Joins an electric motor to the first pinion of a gearbox. Zero is the front bearing's gear-side face; plus is towards the motor.
- Pinion: 17.022 mm shank, from −9 to +25 mm, pressed in, with a 5 mm key standing 2 mm proud. Its teeth are 24.4 mm across.
- Front ball bearing 30 x 72 x 19, from 0 to 19.
- Lip seal for a 38 mm shaft, from 56 to 66.
- Rear ball bearing 40 x 80 x 18, from 75 to 93; it holds the shaft endways both ways.
- Motor: 28 mm shaft with an 8 mm key, its tip at 101.5 and its flange face at 161.5; it must slide in by hand.
- 26.5 Nm at 1,440 rpm, 0.7 kN thrust.
- Oil on the gear side of the seal, dry beyond it.
- 3,000 a year.

A socket at each end does the joining, with 67 mm of solid steel between them, so no oil can pass through to the motor. C45 bar is strong enough; the seal track is induction hardened and the fits ground.

The outside steps up from the gear end: 30, 38, 40, then 48 mm. Both bearings therefore slide on over the pinion, and the rear one passes the 38 mm track without scratching it. It stops against the 48 mm shoulder, and a circlip holds its other side, which fixes the shaft both ways. A second circlip locates the front ring.

The motor bore is 28.05 mm and reaches 6.5 mm beyond the shaft's tip. The 48 mm outside leaves 6.2 mm over the corners of its keyway. Both keyways are blind, so each ends in a turned groove where the slotting tool runs out. Round the pinion's keyway about 3 mm remains under the front circlip groove, the thinnest place.

The model, in build123d:

```python
"""Input shaft. z runs towards the motor; the brief's zero, the front bearing's gear-side face, lies at z = 195."""

from build123d import *

SHANK_KEY = (5, 5, 25, 3, 2.3)
BEARING_FIT = 0.015
FRONT_FIT = 0.005  # the pinion's shank swells this journal by another 0.012
INPUT_NOSE = 186
SHANK_D = 17
SHANK_FLOOR = 223
FRONT_D, FRONT_AT, REAR_D, REAR_AT, TRACK_D, SEAL_AT = 30, 195, 40, 270, 38, 261
SOCKET_D, SOCKET_FLOOR, INPUT_END = 48, 290, 351.5
MOTOR_D, MOTOR_BORE, MOTOR_KEY = 28, 28.05, (8, 3.3)  # IEC 100/112 shaft, 28 x 60, in an E7 bore
KEYWAY_RUN_OUT, SHANK_RUN_OUT = (36, SOCKET_FLOOR + 1, 7), (22.5, SHANK_FLOOR - 4, 3)  # diameter, start, width
BEARING_6306, BEARING_6208 = (30, 72, 19), (40, 80, 18)
DIN471 = {30: (1.5, 28.6, 1.6, 3.5, 5), 40: (1.75, 37.5, 1.85, 4.4, 6)}
FRONT_GROOVE, REAR_GROOVE = FRONT_AT - DIN471[FRONT_D][2], REAR_AT - DIN471[REAR_D][2]
FRONT_TO, REAR_TO = FRONT_AT + BEARING_6306[2], REAR_AT + BEARING_6208[2]


def turned(profile):
    """A solid of revolution about z from (radius, z) corners; a third number rounds that corner."""
    with BuildPart() as part:
        with BuildSketch(Plane.XZ) as half:
            Polygon(*[p[:2] for p in profile], align=None)
            for r, z, radius in (p for p in profile if len(p) == 3):
                fillet(half.vertices().sort_by_distance((r, z, 0))[0], radius)
        revolve(axis=Axis.Z)
    return part.part


def sleeve(bore, outside, start, length):
    return turned([(bore / 2, start), (outside / 2, start), (outside / 2, start + length), (bore / 2, start + length)])


def clip_groove(d, start):
    """The corners of a DIN 471 groove in a shaft's profile."""
    _, floor, width, *_ = DIN471[round(d)]
    return [(d / 2, start), (floor / 2, start), (floor / 2, start + width), (d / 2, start + width)]


def keyway(width, depth, d, start, end, corner=0):
    with BuildPart() as way:
        with Locations((0, 0, start)):
            Box(d / 2 + depth, width, end - start, align=(Align.MIN, Align.CENTER, Align.MIN))
        if corner:
            fillet(way.edges().filter_by(Axis.Z).group_by(Axis.X)[-1], corner)
    return way.part


def input_shaft_profile():
    front, track, rear, socket = (FRONT_D + FRONT_FIT) / 2, TRACK_D / 2, (REAR_D + BEARING_FIT) / 2, SOCKET_D / 2
    return [(front - 0.5, INPUT_NOSE), (front, INPUT_NOSE + 1), *clip_groove(2 * front, FRONT_GROOVE), (front, FRONT_TO), (track - 1.5, FRONT_TO), (track, FRONT_TO + 4),
            (track, SEAL_AT + 1), (rear, SEAL_AT + 3), *clip_groove(2 * rear, REAR_GROOVE), (rear, REAR_TO), (socket, REAR_TO), (socket, INPUT_END - 1), (socket - 1, INPUT_END)]


motor, shank = MOTOR_BORE / 2, SHANK_D / 2
with BuildPart() as shaft:
    add(turned([*input_shaft_profile(), (motor + 0.5, INPUT_END), (motor, INPUT_END - 0.5), (motor, SOCKET_FLOOR), (0, SOCKET_FLOOR),
                (0, SHANK_FLOOR), (shank, SHANK_FLOOR), (shank, INPUT_NOSE + 0.5), (shank + 0.5, INPUT_NOSE)]))
    add([sleeve(0, *KEYWAY_RUN_OUT), sleeve(0, *SHANK_RUN_OUT)], mode=Mode.SUBTRACT)
    add(keyway(*MOTOR_KEY, MOTOR_D, KEYWAY_RUN_OUT[1], INPUT_END), mode=Mode.SUBTRACT)
    add(keyway(SHANK_KEY[0], SHANK_KEY[4], SHANK_D, INPUT_NOSE, SHANK_RUN_OUT[1]), mode=Mode.SUBTRACT)

result = shaft.part
```
